- The back of a laboratory cabinet. It closes a bay 64 mm deep that holds mains electronics, a fan motor and gas parts, and lets their heat out.
- Positions: x from the cabinet's centreline (right as seen from the front), z above the bench.
- It lies on the flat rear edges of the case, 620 mm wide, from z = 30 to 905.
- M4 screws at (±296, 80), (±296, 460), (±296, 826), (±296, 848) and (0, 890).
- A 32 mm access tube passes at (-195, 780), and a 5 mm filter spigot at (-110, 500).
- An M10 guide tube for a screwdriver is clamped at (165, 496).
- The bay should stay near 40 °C by natural draught.
- Removed for service; faces a wall. Two spacers, held by the screws at z = 826 and 848, keep the wall 15 mm off the cover, so that air reaches and leaves it.
- 2,000 needed yearly.

Natural draught needs a low inlet and a high outlet. I punch two rows of 24 upright slots, each 4 x 40 mm, centred 675 mm apart in height. Each row opens about 38 cm². The slots are narrow enough to keep fingers off the mains parts, and the 16 mm bridges between them keep the sheet stiff.

The rest is a flat sheet of 618 x 871 mm, which stays inside the case's outline. Nine screws hold it to the case edges, so it needs no flanges of its own. The holes follow what passes through: 34 mm round the access tube, 8 mm round the filter's spigot, and 10.5 mm for the guide tube, which nuts clamp from both sides.

Since it faces a wall, 1 mm galvanised steel can stay unpainted. Shearing and turret punching finish it, and the slots need only one tool.

CAD program (CadQuery, mm):

```python
"""Rear cover."""

import cadquery as cq

PAIR = (-1, 1)
T = 1
WIDTH = 620
HEIGHT = 905
SKIRT = 30
INSIDE = WIDTH - 2 * T
SPACER_X, SPACER_Z = 296, 837
PORT_D = 32
PORT = (-195, 780)
NOZZLES = [(0, 500), (-110, 400), (-110, 500)]  # gas in, sample out, vent
BOARD = (195, 440)
TRIMMER = (30, 56)  # sets the high limit, through a guide in the rear cover that keeps the screwdriver off the mains


def behind(spots):
    """Places (x, z) of the product, as the cover has them, seen from behind."""
    return [(-x, z - (SKIRT + HEIGHT) / 2) for x, z in spots]


GUIDE = (BOARD[0] - TRIMMER[0], BOARD[1] + TRIMMER[1])
SPACER_SCREWS = [(s * SPACER_X, SPACER_Z + k * 11) for s in PAIR for k in PAIR]
REAR_SCREWS = [(s * SPACER_X, 460) for s in PAIR]
REAR_LOW = [(s * SPACER_X, 80) for s in PAIR]
REAR_HIGH = [(0, HEIGHT - 15)]

SLOTS = [(20 * (i - 11.5), y) for y in (-290, 385) for i in range(24)]

cover = (
    cq.Workplane("XY")
    .box(INSIDE, HEIGHT - SKIRT - 4, T, centered=(True, True, False))
    .pushPoints(behind(SPACER_SCREWS + REAR_SCREWS + REAR_LOW + REAR_HIGH))
    .circle(4.5 / 2)
    .cutThruAll()
    .pushPoints(behind([PORT]))
    .circle((PORT_D + 2) / 2)
    .cutThruAll()
    .pushPoints(behind(NOZZLES[2:]))
    .circle(8 / 2)  # the vent breathes outside
    .cutThruAll()
    .pushPoints(behind([GUIDE]))
    .circle(10.5 / 2)
    .cutThruAll()
    .pushPoints(SLOTS)
    .slot2D(40, 4, 90)
    .cutThruAll()
)

result = cover
```
